The lower front and rear of a mobile robot are each shut by one of these covers, which keeps dust and feet out and comes off to reach a battery or the wheel electronics. From the face's centreline and the floor, the steel frame behind it has M4 threads 183 to each side at heights of 230 and 392, and an aluminium bumper plate, 368 × 66, is screwed on through it by two rows of nine M5 at a pitch of 43.75, at heights of 134 and 176. The outermost M5 at each end of both rows go into the frame; the other fourteen go into a loose steel sill, which shuts the foot of the frame's opening and comes off with the cover. The neighbouring side covers, 2 mm thick, end 469 to each side, on steel straps that lie level with the frame's face and begin at 467; scanners look out above 408, and the floor must stay clear below 120. Twenty are needed a year.

Nothing here carries load except a boot or a bump, and the bumper plate takes most of those. A flat sheet of DC01, 2 thick like its neighbours, is enough, and lies flush with them.

It is laser-cut to 937 × 280 and needs no bends. That leaves a seam of 0.5 to each side cover, and it spans heights from 127 to 407, just under the scanners' view.

The holes are plain clearance: four of 4.5 and eighteen of 5.5. The bumper plate can stay on the cover when that is taken off: only the four M4 and the plate's four outermost M5 are undone, and the sill comes away too.

The weak point is the width. The outer 285 on each side has no screw, so a flat sheet can drum or be pulled outward there. I accept that to keep the number of screws low for service. Against a boot, each end rests on a strap, though by only 1.5.

CAD program (build123d, mm):

```python
"""End skirt. x is measured from the face's centreline and z from the floor; y = 0 is the robot's middle, 570 behind the outer face."""

from build123d import *

Y = Vector(0, 1, 0)
BOTH = (1, -1)
CLEAR = {3: 3.4, 4: 4.5, 5: 5.5, 6: 6.6, 8: 9, 10: 11, 12: 13.5}  # ISO 273
HALF = 570
SKIN = 2
INNER = HALF - SKIN
SKIRT_Z = (127, 407)
SEAM, SEAM_GAP = 469, 0.5  # where the side sheets meet the end sheets
RIB_X = 183
RIB_SCREWS_Z = (230, 392)
LOW_PLATE_Z = 155
LOW_SCREWS = [(43.75 * k, LOW_PLATE_Z + 21 * s) for k in range(-4, 5) for s in BOTH]
DOWN = (Align.CENTER, Align.CENTER, Align.MAX)


def on(points, way):
    """Places at the points, their z along way."""
    return [Plane(tuple(Vector(p)), z_dir=way).location for p in points]


def block(x, y, z, mode=Mode.ADD):
    with Locations((sum(x) / 2, sum(y) / 2, sum(z) / 2)):
        Box(abs(x[1] - x[0]), abs(y[1] - y[0]), abs(z[1] - z[0]), mode=mode)


def drill(points, way, d, depth):
    """Holes into a face that looks along way."""
    with Locations(*on(points, way)):
        Cylinder(d / 2, depth, align=DOWN, mode=Mode.SUBTRACT)


def face_points(points, y=HALF):
    return [(x, -y, z) for x, z in points]


RIB_SCREWS = [(RIB_X * s, z) for s in BOTH for z in RIB_SCREWS_Z]

with BuildPart() as skirt:
    block((SEAM_GAP - SEAM, SEAM - SEAM_GAP), (-HALF, -INNER), SKIRT_Z)
    drill(face_points(RIB_SCREWS), -Y, CLEAR[4], SKIN)
    drill(face_points(LOW_SCREWS), -Y, CLEAR[5], SKIN)

result = skirt.part
```
